- Elastic end stop in the face of an air cylinder's piston; 4,000 a year.
- Seat in the piston: 29 mm across and 2.5 mm deep, undercut to 30 mm over its deepest 1.3 mm. It must go in and stay without glue or screws.
- At the end of the stroke the piston's face is 2.5 mm from a flat aluminium cover, and must not touch it.
- Keep the middle 19 mm free for a nut or a rod.
- It absorbs 0.5 J while up to 1,630 N keeps pushing.
- Air arrives outside the ring. At 6 bar the piston, 1,257 mm² in area, must start from rest against 373 N.
- Grease, dry air, -20 to +80 °C.

With 2.5 mm of travel, ½kx² = 500 + 1,630x asks for at least about 1.5 kN/mm. TPU of 90 Shore A with some 320 mm² of pads should give about 1.7 kN/mm. That uses 2.2 mm, but it needs testing, above all hot.

Injection moulding suits the shape and the number. The base fills the seat's 2.5 mm depth, and a 30 mm bead, 1.2 mm high, snaps into the undercut. A 0.5 mm bevel leads it in, and the soft material gives way.

An unbroken ring would seal off everything inside 29 mm and leave 596 mm², only 358 N at 6 bar, so the load would stay put. I therefore split the upper half into eight pads with 1.2 mm gaps at their feet, which let air through to the middle. The pads' sides taper by 0.1 mm so that they leave the mould.

The part in FreeCAD (millimetres):

```python
"""Cushion ring."""

import FreeCAD as App
import Part
from FreeCAD import Vector

LEAD = 0.5  # lead-in chamfers
CUSHION_D = 29
CUSHION_HOLE_D = 19
CUSHION_BASE = 2.5
BEAD_D = 30
BEAD_H = 1.2
PADS = 8
PAD_H = 2.5  # the cushion's travel before metal meets metal
PAD_GAP = 1.2
PAD_DRAFT = 0.1


def half_section(*corners):
    """A face through corners (diameter, z), to revolve about z."""
    points = [Vector(d / 2, 0, z) for d, z in corners]
    return Part.Face(Part.makePolygon(points + points[:1]))


top = CUSHION_BASE + PAD_H
# The bead on its rim snaps under a lip in the piston's face
ring = half_section((CUSHION_HOLE_D, 0), (BEAD_D - 2 * LEAD, 0), (BEAD_D, LEAD), (BEAD_D, BEAD_H), (CUSHION_D, BEAD_H),
                    (CUSHION_D, CUSHION_BASE), (CUSHION_D - 2 * PAD_DRAFT, top),
                    (CUSHION_HOLE_D + 2 * PAD_DRAFT, top)).revolve(Vector(0, 0, 0), Vector(0, 0, 1), 360)
# Air reaches the whole piston face through the gaps between the pads
points = [Vector(0, -PAD_GAP / 2, CUSHION_BASE), Vector(0, PAD_GAP / 2, CUSHION_BASE),
          Vector(0, PAD_GAP / 2 + PAD_DRAFT, top), Vector(0, -PAD_GAP / 2 - PAD_DRAFT, top)]
gap = Part.Face(Part.makePolygon(points + points[:1])).extrude(Vector(CUSHION_D, 0, 0))
for i in range(PADS):
    ring = ring.cut(gap.rotated(Vector(0, 0, 0), Vector(0, 0, 1), i * 360 / PADS))

result = ring
Part.show(result)
```
